- Lower outer arm of a scissor lift, which also carries the motor cables' cover. One per robot, 1,000 a year; three more arms share its pivots and tie joint.
- Datum: centre pivot, and the arm's inner face; along the arm, roller end positive; mm.
- Pivots: 23 mm bearing bush at -212.5, 23 mm pressed roller axle at 212.5, fixed 20 mm pin at 0. Each is held over a 24 thickness.
- The pin's locking plate has an M5 screw at -19.
- Tie bar, 25 x 12, against the inner side at 114: M5 screws 6.5 either side, 4 mm dowel between.
- Cable cover: lies 23 out from the inner face, M4 screws on the centre line at -160, -120, -50, 60 and 150.
- Folded, a parallel arm lies 60 away. Body covers start 8 beyond the outer face.
- Loads: 250 N across the roller end, 2 kN along the arm.

With four arms of this shape per robot, one die serves 4,000 castings a year, and only this one gets the cover's threads. A356 is light and casts well. The web is 14 mm thick and drafts 2 degrees both ways from a parting at its middle.

Bending peaks at the centre pivot, so the web grows from 28 mm deep at the ends to 42 mm there. The roller's 250 N gives 250 x 0.195 = 49 N m beside the boss. That is 49,000 / (14 x 40² / 6) = 13 MPa, plus 4 MPa from the 2 kN.

The 34 mm bosses are cast 1 mm proud and faced to 24 mm, then bored. The web sits near the outer side, where the cover bolts straight onto it. A local pad reaches inward to the tie bar, and the centre boss is drawn out to a teardrop for the locking plate's screw. Both long edges stay as cast, on all four arms. The motor cables are clamped to the cover, so M4 threads in an edge would have nothing to hold, and two in each arm would come to 8,000 needless threads a year.

The part in CadQuery (millimetres):

```python
"""Cable arm. The outer arm with threads for the cable cover."""

import math
import cadquery as cq

PITCH = {3: 0.5, 4: 0.7, 5: 0.8, 6: 1, 8: 1.25, 10: 1.5}
CLEAR = {3: 3.4, 4: 4.5, 5: 5.5, 6: 6.6, 8: 9, 10: 11}
LEAD_IN = 0.5  # chamfer of bores and pins
DOWEL = 4
DOWEL_DEEP = 6
ARM = 425
PIN = 20
BUSH_OD = 23
BOSS_D, BOSS_L, WEB, ARM_END, ARM_MID = 34, 24, 14, 28, 42
TIE_AT, TIE, TIE_SCREWS = 114, (25, 12), 13
FLAG_TIP = 6
FLAG_AT = 19
CAST_DRAFT, CAST_R, STOCK = 2, 2, 1
FLAG_TAP = 10
TIE_SINK = (9.5, 5.5)
COVER_SCREWS = (-160, -120, -50, 60, 150)
FAR = 800


def tan(degrees):
    return math.tan(math.radians(degrees))


def turned(origin, *points):
    """The solid that an outline of (radius, z) sweeps about z."""
    return cq.Workplane("XZ", origin=origin).polyline(points).close().revolve(360, (0, 0), (0, 1))


def tapped(origin, d, depth):
    """Blind metric threads, drilled three pitches deeper."""
    core, end = (d - PITCH[d]) / 2, depth + 3 * PITCH[d]
    return turned(origin, (0, 0), (d / 2, 0), (d / 2, -depth), (core, -depth), (core, -end), (0, -end - core / tan(70)))


def reamed(origin):
    """Blind seats for dowels, which end in the drill's point."""
    return turned(origin, (0, 0), (DOWEL / 2, 0), (DOWEL / 2, DOWEL_DEEP), (0, DOWEL_DEEP + DOWEL / 2 / tan(59)))


def top(z):
    """A plane to sketch on and drill from, which faces +z with (x, y)."""
    return cq.Workplane("XY", origin=(0, 0, z))


def drafted(sketch, z, up, down):
    """A sketch on the parting at z, drawn up and down with the castings' draft."""
    parting = top(z).placeSketch(sketch)
    part = parting.extrude(-down, taper=CAST_DRAFT)
    if up:
        part = part.union(parting.extrude(up, taper=CAST_DRAFT))
    return part


def teardrop(big, small):
    c = (small - big) / FLAG_AT
    s = math.sqrt(1 - c**2)
    return (
        cq.Sketch()
        .segment((big * c, big * s), (small * c - FLAG_AT, small * s))
        .arc((-FLAG_AT - small, 0.0), (small * c - FLAG_AT, -small * s))
        .segment((big * c, -big * s))
        .arc((big, 0.0), (big * c, big * s))
        .assemble()
    )


ARM_FACE = BOSS_L - 1  # outer face of an outer arm's web, over its bosses' inner faces
ARM_PARTING = ARM_FACE - WEB / 2
ARM_ENDS = [(s * ARM / 2, 0) for s in (1, -1)]
TIE_HOLES = [(TIE_AT + s * TIE_SCREWS / 2, 0) for s in (1, -1)]


def cast_outer_arm():
    outline = [(s * x, s * y / 2) for s in (1, -1) for x, y in ((ARM / 2, -ARM_END), (ARM / 2, ARM_END), (0, ARM_MID))]
    web = cq.Sketch().polygon(outline + outline[:1])
    bosses = cq.Sketch().push(ARM_ENDS).circle(BOSS_D / 2)
    flag = teardrop(BOSS_D / 2, FLAG_TIP + 1)
    pad = cq.Sketch().push([(TIE_AT, 0)]).rect(TIE[0] + 6, TIE[1] + 6).reset().vertices().fillet(4)

    boss_up, boss_down = BOSS_L + STOCK - ARM_PARTING, ARM_PARTING + STOCK
    arm = (
        drafted(web, ARM_PARTING, WEB / 2, WEB / 2)
        .union(drafted(bosses, ARM_PARTING, boss_up, boss_down))
        .union(drafted(flag, ARM_PARTING, boss_up, boss_down))
        .union(drafted(pad, ARM_PARTING, 0, boss_down))
    )
    back = arm.faces("|Z").filter(lambda face: abs(face.Center().z - (ARM_FACE - WEB)) < 0.01)
    return back.edges().filter(lambda edge: edge.Length() < ARM / 4).fillet(CAST_R)


def make_outer_arm():
    return (
        cast_outer_arm()
        .intersect(cq.Workplane("XY").box(2 * FAR, 2 * FAR, BOSS_L, centered=(True, True, False)))
        .copyWorkplane(top(BOSS_L))
        .pushPoints(ARM_ENDS)
        .cskHole(BUSH_OD, BUSH_OD + 2 * LEAD_IN, 90)
        .pushPoints([(0, 0)])
        .cskHole(PIN, PIN + 2 * LEAD_IN, 90)
        .copyWorkplane(top(0).workplane(invert=True))
        .pushPoints(ARM_ENDS)
        .cskHole(BUSH_OD, BUSH_OD + 2 * LEAD_IN, 90)
        .copyWorkplane(top(ARM_FACE))
        .pushPoints(TIE_HOLES)
        .cboreHole(CLEAR[5], *TIE_SINK)
        .cut(tapped((-FLAG_AT, 0, BOSS_L), 5, FLAG_TAP))
        .cut(reamed((TIE_AT, 0, 0)))
    )


result = (
    make_outer_arm()
    .copyWorkplane(top(ARM_FACE))
    .pushPoints([(x, 0) for x in COVER_SCREWS])
    .hole(4)
)
```
